The rear end of a small vehicle's aluminium hull is open and needs closing against mud and rain; three hulls are built a year. The side walls are 6 mm thick, 320 mm apart inside, and end square at x = 440 mm up to a height of 400 mm. Above that they are cut back to 434 mm, where their tops bend outward under the deck. The belly plate's underside ends at x = 440 mm, at a height of 314 mm. A removable deck covers the top with its underside at 427 mm. It folds down behind the hull with an inside radius of 3 mm, its lip's front face at x = 444 mm and its lower edge at 312 mm. The lip must be held to the new piece from behind, by screws that can be undone often. Besides those screws, it only has to keep the walls square.

The space between hull and lip is exactly 4 mm, so a flat 4 mm plate fills it. 5052-H32 matches the hull and welds to walls and belly.

The plate is 370 mm wide and stands 19 mm past each wall, which leaves a ledge for the outside weld. It runs from 312 mm up to 424 mm. The top stops 3 mm under the deck, clear of the radius inside its bend. Alone, the plate doesn't keep mud and rain out: beside the cut-back wall tops a gap 6 mm wide and up to 27 mm high is open at each upper corner, and the 3 mm over the plate lead outside too. So the hull sides' designer is asked to lengthen the wall tops by 6 mm to x = 440 mm, still 1 mm clear of the deck's bend, and they are welded to the plate; without that the corners stay open. A foam strip 3 mm wide and 4.5 mm thick is glued along the front of the plate's top edge. The deck squeezes it by a third at its front and by half under the bend, and the lip passes 1 mm behind it.

Seven M4 threads lie in the plate itself, so no loose nuts are needed inside the hull. Five lie along the bottom, 88 mm apart, where the lip's free edge could gape. At 85 mm apart the outer two would come within 2 mm of the walls' outer faces, and the outside weld would run into their threads. At 88 mm they lie 176 mm from the middle, which leaves over 7 mm for the weld. The deck's designer is asked to space the lip's lower holes the same way. Two more sit near the top, where the fold already holds the lip straight. Four millimetres give more than five turns of thread. Bare threads in this soft aluminium would still wear out under screws that are undone often, so each hole is drilled 4.2 mm and tapped for a stainless wire thread insert, M4 and 4 mm long.

The outline is laser-cut, and the holes are drilled and tapped for the inserts. The threads are masked when the welded hull is painted; the inserts and the foam strip are fitted after that.

CAD program (build123d, mm):

```python
"""Tail plate, seen from behind. x runs across the vehicle from its middle, y is the height, and z = 0 is the plate's rear face, at the vehicle's x = 444."""

from build123d import *

DECK_Z = 430
DECK_T = 3
TAIL_LIP_Z = 312
TAIL_T, TAIL_HALF, TAIL_SCREWS = 4, 185, [*[(88 * k, 326) for k in range(-2, 3)], (-90, 415), (90, 415)]  # the outer two clear the walls' outside weld
INSERT_HOLE = 4.2  # drilled, then tapped for an M4 wire thread insert
DOWN = (Align.CENTER, Align.CENTER, Align.MAX)


def holes(d, depth, *places):
    with Locations(*places):
        Cylinder(d / 2, depth, align=DOWN, mode=Mode.SUBTRACT)


def rounded(length, width, radius, x=0, y=0):
    with BuildSketch() as shape, Locations((x, y)):
        RectangleRounded(length, width, radius)
    return shape.sketch


def along_z(sketch, z0, z1, mode=Mode.ADD):
    extrude(Plane.XY.offset(z0) * sketch, z1 - z0, dir=(0, 0, 1), mode=mode)


top = DECK_Z - 2 * DECK_T
with BuildPart() as plate:
    along_z(rounded(2 * TAIL_HALF, top - TAIL_LIP_Z, 3, 0, (top + TAIL_LIP_Z) / 2), -TAIL_T, 0)
    holes(INSERT_HOLE, TAIL_T, *TAIL_SCREWS)

result = plate.part
```
